Under the elbow of a painting robot, air lines leave the purged housing for the spray gun. This part closes the opening there and carries the fittings.

- Opening: 54 x 112 mm, corners 12 mm. Its centre is the datum, y along the longer side.
- Machined seat round it: 92 x 150 mm, corners 25 mm, sunk in the casting.
- Threads in the seat: M5, 9 mm deep, at x = ±35 with y = 0 and ±52. A flat gasket lies between.
- It carries three air fittings and three blanking plugs, all M12 x 1.5 with 9 mm of thread. Their lock nuts inside measure 17.3 mm over the corners.
- Pressure inside: 0.1 bar.
- Overspray and solvent outside.
- One robot needs one; 400 robots a year.

Six ports in a 54 mm wide opening set the pattern. I place them in two columns 30 mm apart and three rows 45 mm apart. The nuts then reach 45 + 8.7 = 53.7 mm from the middle, 2.3 mm inside the opening's ends, and there is room for a spanner outside.

The pressure pushes with only 0.054 × 0.112 × 10,000 = 60 N, so thickness follows from the fittings. With 4 mm of mild steel there is some thread in the plate, and 5 mm of the fitting is left for its nut.

The outline is 86 x 144 mm with 22 mm corners. It drops into the machined seat with 3 mm to spare all round and leaves a 16 mm land for the gasket. Six holes of 5.5 mm take the screws. The laser cuts the ports small; they are drilled and tapped in a jig. Then the plate is tumbled and painted.

CAD program (OpenSCAD, mm):

```openscad
// Fitting plate.

$fn = 96;

// Clearance hole for an M5 screw
CLEARANCE = 5.5;

PLATE_T = 4;
FITTING_THREAD = 12;
FITTING_PLATE = [86, 144, 22];
FITTING_ROWS = [-45, 0, 45];
FITTING_COLUMN = 15;

eps = 0.01;

function grid(us, vs) = [for (u = us, v = vs) [u, v]];

FITTING_SCREWS = grid([-35, 35], [-52, 0, 52]);
FITTINGS = grid([-FITTING_COLUMN, FITTING_COLUMN], FITTING_ROWS);

module holes(d, spots) {
    for (spot = spots)
        translate([spot[0], spot[1], -eps])
            cylinder(d = d, h = PLATE_T + 2 * eps);
}

module panel(size) {
    offset(r = size[2])
        square([size[0] - 2 * size[2], size[1] - 2 * size[2]], center = true);
}

difference() {
    linear_extrude(height = PLATE_T)
        panel(FITTING_PLATE);
    holes(CLEARANCE, FITTING_SCREWS);
    holes(FITTING_THREAD, FITTINGS);
}
```
